A user tightens a small chuck with this key, putting up to 30 N m through a cross bar 8 mm thick that is pressed into it. The chuck's socket is 8 mm square and 10 mm deep, with a mouth 12.5 mm across, in the end of a 24 mm round shaft. A coil spring, 16 mm outside, of 1.2 mm wire and 28 mm long, has to sit on the key, gripping it by its end coil, and press on that shaft so that the key jumps out when let go. The key is dropped and knocked about on a bench, among oil and chips. Make 1,000 a year.

The square is the weakest place. It is milled to 7.8 mm, so that it slips easily into the 8 mm socket, and 30 N m then twists it with 30,000 / (0.208 × 7.8³) = 304 MPa. That calls for hardened 42CrMo4.

The key is turned first. A 17 mm body, 46 mm long, has room for the 8 mm cross hole, 10 mm from its end, which is honed for the press fit of the bar.

In front, a 14.1 mm seat, 3 mm long, is 0.5 mm larger than the inside of the spring, so it opens the end coil and is gripped by it. A short taper leads down to a 12 mm neck, on which the other coils move freely.

The square is 13 mm long, 3 mm more than the socket's depth. The key is 73 mm long, so the free spring reaches 1 mm past its tip and is pressed together whenever the square is in the socket.

The part in build123d (millimetres):

```python
"""Key."""

from math import cos, radians, sin
from build123d import *

EDGE = 0.5  # broken edges
SQUARE = 8
KEY_D, KEY_BODY, KEY_NECK_D, KEY_SQUARE_L, KEY_L, KEY_SEAT_L = 17, 46, 12, 13, 73, 3
BAR_D = 8
BAR_AT = 10
SPRING_D = 16
SPRING_WIRE = 1.2
SPRING_GRIP = 0.5
DOWN = (Align.CENTER, Align.CENTER, Align.MAX)
CUT = Mode.SUBTRACT


def polar(r, angle):
    return r * cos(radians(angle)), r * sin(radians(angle))


def radial(r, angle, z):
    """A place at radius r whose z axis points outward."""
    return Plane((*polar(r, angle), z), x_dir=(0, 0, -1), z_dir=(*polar(1, angle), 0)).location


def turned(profile):
    """Adds a body of revolution from its (radius, z) outline."""
    with BuildSketch(Plane.XZ) as section:
        Polygon(*profile, align=None)
    revolve(section.sketch, Axis.Z)


def rod(d, z0, z1, edge0=EDGE, edge1=EDGE):
    """The outline of one chamfered diameter, from z0 to z1."""
    points = [(d / 2 - edge0, z0), (d / 2, z0 + edge0), (d / 2, z1 - edge1), (d / 2 - edge1, z1)]
    return list(dict.fromkeys(points))


def bored(d, depth):
    Cylinder(d / 2, depth, align=DOWN, mode=CUT)


KEY_SEAT_D = SPRING_D - 2 * SPRING_WIRE + SPRING_GRIP
KEY_PROFILE = [(0, 0), *rod(KEY_D, 0, KEY_BODY, 1, EDGE), *rod(KEY_SEAT_D, KEY_BODY, KEY_BODY + KEY_SEAT_L, 0, 0),
               *rod(KEY_NECK_D, KEY_BODY + KEY_SEAT_L + 2, KEY_L, 0, 1.5), (0, KEY_L)]

with BuildPart() as key:
    turned(KEY_PROFILE)
    with Locations((0, 0, KEY_L)), PolarLocations(SQUARE - 0.1, 4):
        Box(SQUARE, KEY_D, KEY_SQUARE_L, align=DOWN, mode=CUT)
    with Locations(radial(KEY_D / 2, 0, BAR_AT)):
        bored(BAR_D, KEY_D)

result = key.part
```
